Purpose: join a sloping strut to the rear upright of a weight rack, using bolts that are already there.

The upright is 75 mm square with 5 mm corner radii. Datum is its inner rear corner, at the strut's mid-height. Two M10 bolts pass through the rear face, 37.5 mm from the corner, 55 mm above and below the datum. They also hold a brace on the far side. The nearest bolt on the inner face is 100 mm above the datum, with a 38 mm washer.

The strut is a tube, cut to a face 75 mm wide and 69.5 mm high, welded on over the inner face and centred at datum height. It pushes or pulls with 1.4 kN at 44 degrees. Its far end, 410 mm away, is bolted to a cross brace and cannot move forward or back. The joined parts are washed and powder coated before assembly. Other plates on the rack have 11.5 mm square bolt holes. 10,000 a year.

The strut arrives on one face and the bolts on the next, so the bracket is an angle folded round the corner. One bend replaces a weld, and the existing bolts do a second job.

Both legs reach 75 mm, the full width of their faces. The height is 140 mm, which leaves 15 mm beyond each bolt centre. The inside bend radius is 3 mm, tighter than the upright's 5 mm corner, so the legs can lie flat.

In 3 mm S235, the strut's full pull of 1.4 kN, shared by two bolts, bears at 1,400 / (2 x 10 x 3) = 23 MPa. The strut's centre line runs 39 mm forward of the bolted leg's middle, which would bend the bracket open if the strut could swing. Its far end prevents that with a side force of 1,400 x 39 / 410 = 133 N.

The blank is pierced and cut in a die, then folded. The bolt holes are the usual 11.5 mm squares, well clear of the bend. A 10 mm hole in the inner leg opens into the strut and vents it during welding and coating.

The part in FreeCAD (millimetres):

```python
"""Diagonal bracket. The origin is the datum; y runs along the upright, x to the rear and z toward the strut."""

import math

import FreeCAD as App
import Part
from FreeCAD import Vector

TUBE = 75
PLATE = 3
CORNER_R = 5
FACE = TUBE / 2
SQUARE_W, SQUARE_R = 11.5, 1.5  # one punch for all plates
BOLT_PITCH = 110
VENT_D = 10
FLANGE_L = 140


def pair(middle, pitch=BOLT_PITCH):
    return [middle - pitch / 2, middle + pitch / 2]


def round_corners(plate, thickness, radius):
    """Fillet the edges that run straight through the plate's thickness."""
    corners = [e for e in plate.Edges if abs(e.Length - thickness) < 1e-4]
    return plate.makeFillet(radius, corners)


def angle(width, top, down, thickness):
    """Plate folded round the y axis: one leg lies on z = 0 toward -x, the other hangs on x = 0."""
    y = -width / 2

    def line(x1, z1, x2, z2):
        return Part.LineSegment(Vector(x1, y, z1), Vector(x2, y, z2)).toShape()

    def bend(radius):
        middle = -thickness + radius * math.sqrt(0.5)
        return Part.Arc(
            Vector(-thickness, y, -thickness + radius),
            Vector(middle, y, middle),
            Vector(-thickness + radius, y, -thickness),
        ).toShape()

    profile = Part.Wire([
        line(-top, 0, -thickness, 0),
        bend(thickness),
        line(0, -thickness, 0, -down),
        line(0, -down, thickness, -down),
        line(thickness, -down, thickness, -thickness),
        bend(2 * thickness),
        line(-thickness, thickness, -top, thickness),
        line(-top, thickness, -top, 0),
    ])
    plate = Part.Face(profile).extrude(Vector(0, width, 0))
    return round_corners(plate, thickness, CORNER_R)


vent = Part.makeCylinder(VENT_D / 2, PLATE, Vector(-FACE, 0, 0))

squares = [
    round_corners(
        Part.makeBox(
            PLATE, SQUARE_W, SQUARE_W,
            Vector(0, y - SQUARE_W / 2, -FACE - SQUARE_W / 2),
        ),
        PLATE,
        SQUARE_R,
    )
    for y in pair(0)
]

bracket = angle(FLANGE_L, TUBE, TUBE, PLATE).cut([vent] + squares)

result = bracket
Part.show(result)
```
